Inside the turning column of a palletizing arm, the cables from the floor end at sockets, where the arm's own cables plug in. Design the piece that carries these sockets. 200 a year.

- Datum: the column's axis and the level of the seat, on which the sockets' nuts bear.
- The column is 280 mm wide inside. Its front wall is 74 mm ahead of the axis, its 10 mm rear wall 106 mm behind.
- Everything is wired on the bench and goes in through a 200 mm round hole in the rear wall, centred 100 mm above the seat.
- Four rear-mounted power sockets: thread M25 with a 0.9 mm flat, flange 30 mm, nut 30 mm across flats.
- Seven signal sockets: thread M16 with the same flat, flange 20 mm, nut 19 mm.
- One air union, M14x1.
- A cable clamp on the axis, 97 to 125 mm below the seat: two jaws, 92 mm wide and 88 mm deep together, with two M6 through bolts 78 mm apart. The harness twists below it.

The sockets need a level shelf, the clamp an upright face below it, and the column's wall a third face. One strip of 4 mm S235, laser cut and folded twice, gives all three without welding.

The shelf is 120 mm wide and runs from the rear wall to 48 mm ahead of the axis. The front leg drops 125 mm, and its inner face lies 44 mm ahead of the axis, where the jaws bear. Seen end on, 120 x 125 mm has a diagonal of 173 mm, which passes the 200 mm hole.

The power sockets stand 40 and 44 mm apart, the signal sockets 28 and 30 mm, so that fingers and a socket spanner reach the nuts. Each socket hole has a flat with 0.15 mm of play, so a socket can't turn as its nut is tightened.

The 40 mm rear leg has three M6 threads, because the screws come from outside, and nuts under the shelf would be hard to hold. The plate is zinc plated.

The model, in build123d:

```python
"""Junction plate. A shelf in the column that is wired on the bench: the base's harness hangs in the clamp on its front leg, and every other lead plugs in on top."""

from typing import NamedTuple
from build123d import *

CLAMP_L = 25
TUBE_DEPTH = 200
TUBE_FRONT = -84
TUBE_WALL = 10
TUBE_REAR = TUBE_FRONT + TUBE_DEPTH
JUNCTION_W = 120
JUNCTION_LEG = 40
JUNCTION_DROP = 125
JUNCTION_T = 4
POWER_X, POWER_Y, SIGNAL_X, SIGNAL_Y = (-18, 22), 22, (54, 82), (15, 45)  # its sockets, with room for a socket spanner and for fingers
HARNESS_JAW_T = 44
HARNESS_JAW_LEDGE = 3
HARNESS_SCREW_Y = 39
LOOM = {  # name: diameter, colour; in this order the lines lie round the base's harness, the signals toward their sockets
    "lower switch": (4, "black"), "column encoder": (6, "green"), "wrist encoder": (6, "green"), "air": (8, "blue"), "wrist power": (9, "orange"), "column power": (13, "orange"),
    "elbow power": (12, "orange"), "lift power": (12, "orange"), "tool": (6, "black"), "elbow encoder": (6, "green"), "lift encoder": (6, "green"), "upper switch": (4, "black"),
}


class Coupler(NamedTuple):
    """A panel socket that is fitted from the rear, with its nut and its plug."""

    thread: float
    face: float  # above the flange's seat
    flange: float
    tail: float
    nut: tuple  # across flats, height
    mate: float  # the plug's thread
    mate_l: float  # which stands out of the face, or goes into it
    plug_d: float
    plug_l: float


POWER_COUPLER, SIGNAL_COUPLER = Coupler(25, 12, 30, 20, (30, 3.5), 23, 10, 27, 70), Coupler(16, 10, 20, 13, (19, 2.8), 12, -8.5, 20, 46.5)  # M23 and M12 A
COUPLER_FLAT = 0.9
COUPLER_PLAY = 0.15
DOWN = (0, 0, -1)
FORE = (-1, 0, 0)
AFT = (1, 0, 0)
PITCH = {3: 0.5, 4: 0.7, 5: 0.8, 6: 1, 8: 1.25, 10: 1.5, 12: 1.75, 16: 2}
CLEAR = {3: 3.4, 4: 4.5, 5: 5.5, 6: 6.6, 8: 9, 10: 11, 12: 13.5, 16: 17.5}
COUNTERBORE = {5: 10, 6: 11, 8: 15, 10: 18}
DRILL_POINT = 0.3  # of the diameter


class Holes(NamedTuple):
    """Like holes that enter at the spots and run one way."""

    spots: list
    way: tuple
    d: float
    depth: float
    blind: bool = False
    thread: float = 0
    thread_depth: float = 0
    pitch: float = 0
    head: float = 0
    sunk: float = 0
    reamed: bool = False
    lead: float = 0


def clearance(m, spots, way, depth, sunk=0):
    return Holes(spots, way, CLEAR[m], depth, head=COUNTERBORE[m] if sunk else 0, sunk=sunk)


def tapped(m, spots, way, depth, blind=False, pitch=None):
    pitch = pitch or PITCH[m]
    return Holes(spots, way, round(m - pitch + 0.01, 1), depth + 3 * pitch * blind, blind, m, depth, pitch)


def drill(sets):
    """Cuts sets of holes into the part being built."""
    for h in sets:
        start = 0 if h.blind else -0.5
        bits = [(h.d, start, h.depth - start)]
        bits += [(h.thread, start, h.thread_depth - start)] * bool(h.thread) + [(h.head, start, h.sunk)] * bool(h.sunk)
        bit = Solid.make_cylinder(h.d / 2, h.depth - 2 * start, Plane.XY.offset(start))
        for d, a, b in bits[1:]:
            bit = bit.fuse(Solid.make_cylinder(d / 2, b - a, Plane.XY.offset(a)))
        if h.blind:
            bit = bit.fuse(Solid.make_cone(h.d / 2, 0, DRILL_POINT * h.d, Plane.XY.offset(h.depth)))
        if h.lead:
            bit = bit.fuse(Solid.make_cone(h.d / 2 + h.lead, h.d / 2, h.lead))
        add([bit.solid().moved(Location(Plane(spot, z_dir=h.way))) for spot in h.spots], mode=Mode.SUBTRACT)


def folded(points, thickness, radius):
    """The section of a bent sheet, which lies to the left of the line through the points."""
    ways = [(Vector(b) - Vector(a)).normalized() for a, b in zip(points, points[1:])]
    lefts = [Vector(-w.Y, w.X) * thickness for w in ways]
    other = [Vector(p) + n for p, n in zip(points, [lefts[0], *(a + b for a, b in zip(lefts, lefts[1:])), lefts[-1]])]
    face = Face(Wire.make_polygon([*map(Vector, points), *other[::-1]]))
    for p, q, a, b in zip(points[1:], other[1:], ways, ways[1:]):
        inside, outside = (q, Vector(p)) if a.cross(b).Z > 0 else (Vector(p), q)
        for corner, r in ((inside, radius), (outside, radius + thickness)):
            face = face.fillet_2d(r, [min(face.vertices(), key=lambda v: (Vector(v) - corner).length)])
    return face if face.normal_at().Z > 0 else -face


JUNCTION_REAR = TUBE_REAR - TUBE_WALL
JUNCTION_FIXING = tapped(6, [(JUNCTION_REAR, y, 9 - JUNCTION_LEG) for y in (-45, 0, 45)], FORE, JUNCTION_T)
POWER_LINES = [name for name in LOOM if "power" in name]
SIGNAL_LINES = [name for name in LOOM if name not in (*POWER_LINES, "air")]
SPOTS_A_SIDE = [*((x, y) for y in SIGNAL_Y for x in SIGNAL_X[::-1]), *((x, POWER_Y) for x in POWER_X[::-1])]
JUNCTION_SPOTS = dict(zip(LOOM, [(x, side * y, 0) for side in (1, -1) for x, y in SPOTS_A_SIDE[::side]]))
JUNCTION_FRONT = -HARNESS_JAW_T - JUNCTION_T
JUNCTION_SECTION = [(JUNCTION_REAR, -JUNCTION_LEG), (JUNCTION_REAR, 0), (JUNCTION_FRONT, 0), (JUNCTION_FRONT, -JUNCTION_DROP)]
JUNCTION_TAPS = [JUNCTION_FIXING, tapped(14, [JUNCTION_SPOTS["air"]], DOWN, JUNCTION_T, pitch=1)]
HARNESS_JAW_H = HARNESS_JAW_LEDGE + CLAMP_L
HARNESS_JAW_HOLES = clearance(6, [(HARNESS_JAW_T, y, HARNESS_JAW_H / 2) for y in (-HARNESS_SCREW_Y, HARNESS_SCREW_Y)], FORE, HARNESS_JAW_T)
HARNESS_LEG_HOLES = clearance(6, [(JUNCTION_FRONT, y, z - JUNCTION_DROP) for _, y, z in HARNESS_JAW_HOLES.spots], AFT, JUNCTION_T)


def coupler_of(name):
    return POWER_COUPLER if name in POWER_LINES else SIGNAL_COUPLER


def flatted(c, play=0.0):
    with BuildSketch() as outline:
        Circle(c.thread / 2 + play)
        split(bisect_by=Plane.YZ.offset(c.thread / 2 - COUPLER_FLAT + play), keep=Keep.BOTTOM)
    return outline.sketch


def junction_blank():
    with BuildPart() as blank:
        extrude(Plane.XZ * folded(JUNCTION_SECTION, JUNCTION_T, JUNCTION_T), JUNCTION_W / 2, both=True)
        for name in (*POWER_LINES, *SIGNAL_LINES):
            extrude(Pos(JUNCTION_SPOTS[name]) * flatted(coupler_of(name), COUPLER_PLAY), -JUNCTION_T, mode=Mode.SUBTRACT)
        drill([HARNESS_LEG_HOLES])
    return blank.part


with BuildPart() as shelf:
    add(junction_blank())
    drill(JUNCTION_TAPS)

result = shelf.part
```
